A steel cover of about 1.2 kg closes a switch box that hangs with its cover downwards. It needs a latch that snaps shut by itself and opens with one finger from outside.

The latch turns on a 6 mm pivot on the side wall. A second 6 mm pin, 18 mm nearer the box's back, is there to limit its swing to 15 degrees. The shut cover's outer face is 21.7 mm from the pivot, on the other side. A slot through the cover, 6.9 mm wide, runs from 1 to 25 mm past the pivot towards the line end. A light tension spring with 0.8 mm wire hooks pulls towards the box's back, 17 mm from the pivot towards the load end.

Indoors, 2,000 a year.

I make it one flat plate, so the laser gives every working edge and nothing is bent. It is 3 mm S235, zinc plated; the cover's weight hardly stresses it, and the width suits a finger.

A 12 mm stem comes out through the cover's slot. Its nose lies 0.8 mm above the cover's face and overlaps the slot's end by 4 mm. Turned through 15 degrees, the nose moves back nearly 6 mm and lets go. The nose's outer side slopes, so a closing cover pushes the latch aside, and the stem goes on to 14 mm above the cover as a finger tab.

A curved slot of 18 mm radius runs over the second pin and its ends stop the swing both ways. A side arm carries a 3 mm hole for the spring, which always pulls the nose over the cover.

The part in build123d (millimetres):

```python
"""Latch."""

from build123d import *

DEPTH = 110
PLATE = 3  # steel of the mechanism
COVER_T = 1.2
COVER_LIFT = 0.5
LATCH_Y = 305
LATCH_Z = 90
LATCH_PIN = 18
LATCH_TRAVEL = 15
LATCH_SPRING_Y = 288
PIN_D = 6


def curved_slot(centre, r, start, sweep_angle, width):
    with BuildSketch() as slot:
        with BuildLine() as path:
            CenterArc(centre, r, start, sweep_angle)
        SlotArc(path.edge(), width)
    return slot.sketch


def holes(d, *places):
    """Through holes in the open part."""
    with Locations(*places):
        Hole(d / 2)


nose, tail = DEPTH + COVER_LIFT + COVER_T + 0.8 - LATCH_Z, LATCH_SPRING_Y - LATCH_Y
with BuildPart() as latch:
    with BuildSketch() as outline:
        Polygon((-8, -26), (15, -26), (15, 36), (8, 36), (-3, nose + 3), (-3, nose), (3, nose), (3, 12), (-8, 4.5),
                (tail - 5, 4.5), (tail - 5, -4.5), (-8, -4.5), align=None)
        fillet(outline.vertices(), 1)
        add(curved_slot((0, 0), LATCH_PIN, 270.2, LATCH_TRAVEL - 0.4, PIN_D + 0.2), mode=Mode.SUBTRACT)
    extrude(amount=PLATE)
    holes(PIN_D + 0.2, (0, 0))
    holes(3, (tail, 0))

result = latch.part
```
